Users of a hand pipette take its lower shaft off for cleaning with bare, often gloved, fingers, and this part holds that shaft to the handle. The handle ends in a neck with an M18 × 1 outside thread, 10 mm long, above which the grip widens. Against the neck's end face lies the shaft's flange, Ø16.8 and 2.5 mm thick, with a Ø15.2 shaft below it. Springs and tip ejection pull the shaft down with less than 15 N; upward loads go straight into the neck. An ejector arm passes 12.5 mm behind the axis at the nearest. It is wiped with alcohol, and we need 50,000 a year.

The load is small and the hand does the tightening, so moulded PP is enough, with the thread formed on an unscrewing core. The nut is 15.5 mm long and engages 9.5 mm of the neck. A ledge inside, open to Ø15.5, catches the flange by about 0.6 mm a side. With the flange clamped, 0.5 mm remains between the nut's top and the grip, so the nut tightens on the flange and not on the handle.

Outside it grows from Ø16.6 at the foot to Ø22.5 at the top. That carries the shaft's line into the grip and stays clear of the ejector arm. Eight round flutes, 0.5 to 0.7 mm deep over most of their length, give wet fingers a hold. They lean outward with the surface, which keeps at least 0.8 mm of wall over the thread's lower end.

The part in CadQuery (millimetres):

```python
"""Coupling nut, built upright: its foot is at z = 0, the neck's end face at z = 6.

NECK_Z, FLANGE_Z and NUT_Z are heights above the shaft's lower end.
"""

import math

import cadquery as cq

NECK_Z = 109
NECK_D = 18
FLANGE_D, FLANGE_Z = 16.8, 106.5
NUT_Z, NUT_H = 103, 15.5
NUT_OUTSIDE = [(8.3, 0), (9.2, 1.3), (10.2, 4), (10.95, 9.3), (11.25, NUT_H)]
FLUTES, FLUTE_R, FLUTE_ENDS = 8, 1.2, [(10.8, 3.2), (11.75, 11.6)]

shoulder, thread, bore = FLANGE_Z - NUT_Z, NECK_Z - NUT_Z, FLANGE_D / 2 + 0.1
low, high = (cq.Vector(r, 0, z) for r, z in FLUTE_ENDS)
length = (high - low).Length
diag = FLUTE_R * math.sqrt(0.5)
flute = (
    cq.Workplane(cq.Plane(origin=low, xDir=high - low, normal=(0, -1, 0)))
    .moveTo(-FLUTE_R, 0)
    .threePointArc((-diag, diag), (0, FLUTE_R))
    .lineTo(length, FLUTE_R)
    .threePointArc((length + diag, diag), (length + FLUTE_R, 0))
    .close()
    .revolve(360, (0, 0, 0), (1, 0, 0))
)
nut = (
    cq.Workplane("XZ")
    .moveTo(*NUT_OUTSIDE[0])
    .spline(NUT_OUTSIDE[1:], includeCurrent=True)
    .lineTo(NECK_D / 2, NUT_H)
    .lineTo(NECK_D / 2, thread - 0.5)
    .lineTo(bore, thread - 0.5)
    .lineTo(bore, shoulder)
    .lineTo(7.75, shoulder)
    .lineTo(7.7, 0)
    .close()
    .revolve(360, (0, 0, 0), (0, 1, 0))
)
for i in range(FLUTES):
    nut = nut.cut(flute.rotate((0, 0, 0), (0, 0, 1), i * 360 / FLUTES))

result = nut
```
